Between the wheel axle and the tail drive of a small toy mouse there is a gap that one more gear has to bridge. It turns on a fixed 1 mm steel pin at about 220 rpm, both ways, in silicone grease, in a space 1.2 mm wide. On one side it meets an 11-tooth PA6 pinion (tip radius 2.04) at 4.95 mm centres, and almost opposite a 12-tooth PA6 gear (tip radius 2.19) at 5.1 mm; both are module 0.3, 20°, shift +0.3. If a cat holds the tail, the 11-tooth pinion pushes with up to 1.4 N mm. Plan for 300,000 a year.

Both centre distances lead to the same count: 2 × 4.95 / 0.3 − 11 and 2 × 5.1 / 0.3 − 12 are each 22 teeth. The shift is −0.3, to balance the neighbours' +0.3 at standard centres. With a tip radius of 3.51 mm the contact ratio is above 1.4 on both sides.

The gear is a plain disc 1.0 mm thick, so it floats 0.2 mm in its space. The bore is 1.05 mm.

At stall the tooth force is 1.4 / 1.65 = 0.85 N. A tooth is 0.675 mm high and, with its negative shift and its backlash, only 0.43 mm thick at the root. At the tip that force bends it to 6 × 0.85 × 0.675 / (1.0 × 0.43²) = 19 MPa, which is low for acetal, as it yields at about 65 MPa. The two forces add on the pin, to about 1.7 N. Acetal also slides well on steel and against its PA6 neighbours. It is injection moulded, and the flat disc keeps all its teeth in one half of the tool.

The part in CadQuery (millimetres):

```python
"""Idler."""

import math
import cadquery as cq

BREAK = 0.2  # chamfers of edges and small shafts' ends
MODULE, PRESSURE, BACKLASH = 0.3, math.radians(20), 0.025
IDLER_GEAR = (22, -0.3, 3.51)
FACE = 1.0
PIN_D = 1.0
PIN_RUN = 0.05


def polar(r, degrees):
    return r * math.cos(math.radians(degrees)), r * math.sin(math.radians(degrees))


def half_tooth(teeth, shift, r, module=MODULE):
    """Half the angle of an involute tooth at radius r, in degrees."""
    pitch = module * teeth / 2
    involute = lambda radius: math.tan(a := math.acos(min(pitch * math.cos(PRESSURE) / radius, 1))) - a
    return math.degrees((module * (math.pi / 2 + 2 * shift * math.tan(PRESSURE)) - BACKLASH) / (2 * pitch) + involute(pitch) - involute(r))


def spur(teeth, shift, tip):
    pitch, step = MODULE * teeth / 2, 360 / teeth
    root = pitch - MODULE * (1.25 - shift)
    foot = pitch * math.cos(PRESSURE)
    flank = [(r, half_tooth(teeth, shift, r)) for r in (foot, 0.6 * foot + 0.4 * tip, tip)]
    wide = flank[0][1]
    outline = cq.Workplane("XY").moveTo(*polar(foot, -wide))
    for k in range(teeth):
        up, down = [polar(r, k * step - h) for r, h in flank], [polar(r, k * step + h) for r, h in flank[::-1]]
        outline = (
            outline.threePointArc(up[1], up[2])
            .lineTo(*down[0])
            .threePointArc(down[1], down[2])
            .lineTo(*polar(root, k * step + 1.05 * wide))
            .lineTo(*polar(root, (k + 1) * step - 1.05 * wide))
            .lineTo(*polar(foot, (k + 1) * step - wide))
        )
    return outline.close()


result = (
    spur(*IDLER_GEAR)
    .extrude(FACE)
    .faces("<Z")
    .workplane(origin=(0, 0, 0))
    .cskHole(PIN_D + PIN_RUN, PIN_D + PIN_RUN + BREAK, 90)
)
```
